The left of two stern propellers, as seen from the bow, drives and steers a floating pool robot: it must push water aft when it turns anticlockwise seen from astern, giving about 0.5 N at 1,050 rpm and 11 mNm, and also work in reverse. Its shaft is 4 mm across with a flat 1.55 from the axis, and ends in a step down to an M3 thread for a locknut; measured from that step, the 4 mm seat runs 11.8 forward, the motor pod's nose ends 13.5 forward, its fixed struts end 18.5 forward and a grille begins 10.7 aft, all in a duct of about 64.6 mm bore. Peak torque is 45 mNm, the water is chlorinated or salt, and 30,000 are needed a year.

Turning anticlockwise to push aft calls for left-hand blades. Glass-filled polypropylene keeps thin blades stiff and doesn't corrode, and injection moulding gives the twist at no extra cost per piece. A hub that widened by 0.6° toward the front all round would catch in the mould: ahead of each blade, where only the mould's front half can form it, that makes an undercut of up to 0.11 mm. So there the hub narrows by 0.6° toward the front, and behind the blades by 0.6° aft. The two tapers meet inside the blades, and between the blades in sloping steps of at most 0.35 mm, along which the mould can shut.

Three blades of 45 mm pitch reach 59.6 mm across, which leaves about 2.5 mm to the duct. At 1,050 rpm the pitch advances 0.79 m/s. The blades are 2 mm thick along the shaft and have rounded tips.

The hub is about 14 mm across and 14 mm long. Its bore tapers from 4.35 to about 4.1 mm, for draft, and has a flat that takes the torque, so the nut needn't. The bore stops at a 2.5 mm floor with a 3.1 mm hole. The nut clamps this floor against the shaft's step, which fixes the propeller's place along the shaft.

CAD program (build123d, mm):

```python
"""Propeller left. z runs aft along the shaft's axis, and the shaft's step lies at z = -10.5."""

import functools
import math
from build123d import *

DRAFT = 0.6
PROP_D, PROP_PITCH, PROP_Z, HUB_D, HUB_LENGTH = 60, 45, -15, 14, 14
BLADE_SPAN, BLADE_T = 16, 2  # height of the helix that the blades are cut from; thickness along the shaft
HUB_SEAT = 4
THREAD_D = 3
TRACK_Z = (-31.2, -22.3)
HUB_STEP = -10.5
SHAFT_FLAT = 1.55


def tan(degrees):
    return math.tan(math.radians(degrees))


def at_x(x):
    return lambda y, z: (x, y, z)


def at_z(z):
    return lambda x, y: (x, y, z)


def oblong(u0, u1, v0, v1, radius=0.0):
    return [(u0, v0, radius), (u1, v0, radius), (u1, v1, radius), (u0, v1, radius)]


def corners(points):
    """Each corner with its radius and the directions of the edges that leave it."""
    spots = [Vector(*p[:2]) for p in points]
    return [(p, (*points[k], 0)[2], (spots[k - 1] - p).normalized(), (spots[(k + 1) % len(spots)] - p).normalized()) for k, p in enumerate(spots)]


def inset(points, by):
    """The outline moved inward; its radii follow."""
    turn = math.copysign(1, sum(a[0] * b[1] - a[1] * b[0] for a, b in zip(points, [*points[1:], points[0]])))
    moved = []
    for p, radius, back, on in corners(points):
        sine = turn * on.cross(back).Z
        q = p + (back + on) * (by / sine)
        moved.append((q.X, q.Y, max(radius - math.copysign(1, sine) * by, 0.4) if radius else 0))
    return moved


def outline(points, on):
    """A face through corners (u, v) or (u, v, radius), laid on a plane."""
    lay, ends, edges = lambda p: Vector(on(p.X, p.Y)), [], []
    for p, radius, back, ahead in corners(points):
        half = math.radians(back.get_angle(ahead)) / 2
        reach = radius / math.tan(half)
        ends.append((lay(p + back * reach), lay(p + (back + ahead).normalized() * (radius / math.sin(half) - radius)), lay(p + ahead * reach), radius))
    for (a, mid, b, radius), following in zip(ends, [*ends[1:], ends[0]]):
        if radius:
            edges.append(Edge.make_three_point_arc(a, mid, b))
        if (following[0] - b).length > 1e-6:
            edges.append(Edge.make_line(b, following[0]))
    return Face(Wire(edges))


def stack(*faces):
    """A ruled loft."""
    return Solid.make_loft([f.outer_wire() for f in faces], ruled=True)


def prism(points, plane, start, end, narrow=0.0):
    """The outline from one plane to the next, narrowed all round at the second."""
    return stack(outline(points, plane(start)), outline(inset(points, narrow) if narrow else points, plane(end)))


def rib(points, plane, root, tip, draft=DRAFT):
    """The outline at its tip, growing by the draft toward its root."""
    return prism(points, plane, tip, root, -abs(tip - root) * tan(draft))


def rod(d, root, tip, draft=0.0):
    """A round of diameter d at its tip, growing by the draft toward its root."""
    way = Vector(tip) - Vector(root)
    plane = Plane(root, z_dir=way)
    return Solid.make_cone(d / 2 + way.length * tan(draft), d / 2, way.length, plane) if draft else Solid.make_cylinder(d / 2, way.length, plane)


def pilot(d, mouth, floor):
    """A screw's or shaft's hole, d at its mouth, with a lead-in and draft."""
    way = Vector(floor) - Vector(mouth)
    return rod(d - 2 * way.length * tan(DRAFT), mouth, floor, DRAFT) + rod(d - 0.1, Vector(mouth) - way.normalized() * 0.1, Vector(mouth) + way.normalized() * 0.4, 40)


def handed(part):
    """The left-hand piece from the right-hand one."""
    with BuildPart() as left:
        add(part.mirror(Plane.YZ))
    return left.part


def helicoid(below, above, reach):
    """The layer between two right-hand screw surfaces, so far below and above the blade's middle."""
    turn = 360 * BLADE_SPAN / PROP_PITCH
    a, b = (math.radians(-turn / 2 + 360 * z / PROP_PITCH) for z in (-above, below))
    spot = lambda r, t: (r * math.cos(t), r * math.sin(t), PROP_Z - BLADE_SPAN / 2)
    inner, mid = HUB_D / 2 - 1.5, (a + b) / 2
    foot = Face(Wire([Edge.make_line(spot(inner, a), spot(reach, a)), Edge.make_three_point_arc(*(spot(reach, t) for t in (a, mid, b))),
                      Edge.make_line(spot(reach, b), spot(inner, b)), Edge.make_three_point_arc(*(spot(inner, t) for t in (b, mid, a)))]))
    return Solid.extrude_linear_with_rotation(foot, (0, 0, PROP_Z - BLADE_SPAN / 2), (0, 0, BLADE_SPAN), turn)


def blade_plan():
    tip = PROP_D / 2
    return prism([(4, -2.8), (21, -17, 8), (tip + 2.5, 0, 13), (21, 17, 8), (4, 2.8)], at_z, PROP_Z - 20, PROP_Z + 20)


@functools.cache
def make_propeller_right():
    front, back = PROP_Z - HUB_LENGTH / 2, PROP_Z + HUB_LENGTH / 2
    blade = helicoid(BLADE_T / 2, BLADE_T / 2, PROP_D / 2 + 3) & blade_plan()
    # Where the mould's front half forms the hub: up to the middle of the blade's root, and back to the front on a slope past its rear edge
    ahead = prism([(-6.75, front - 0.5), (4.5, PROP_Z + 5), (6.75, front - 0.5)], at_x, -1, HUB_D)
    flat = rib(oblong(-3, 3, SHAFT_FLAT + 0.12, 3), at_z, HUB_STEP, TRACK_Z[1] + 1.4, 0.5)
    bore = pilot(HUB_SEAT + 0.35, (0, 0, front), (0, 0, HUB_STEP)) - flat  # its floor is clamped between the shaft's step and the nut
    with BuildPart() as propeller:
        add(rod(HUB_D, (0, 0, front), (0, 0, back), DRAFT))
        with PolarLocations(0, 3):
            add(ahead, mode=Mode.SUBTRACT)
        add(rod(HUB_D - 0.4, (0, 0, back), (0, 0, front), DRAFT))  # narrows toward the front, and shows only ahead of the blades
        with PolarLocations(0, 3):
            add(blade)
        add([bore, rod(THREAD_D + 0.1, (0, 0, HUB_STEP), (0, 0, back))], mode=Mode.SUBTRACT)
    return propeller.part


@functools.cache
def make_propeller_left():
    return handed(make_propeller_right())


result = make_propeller_left()
```
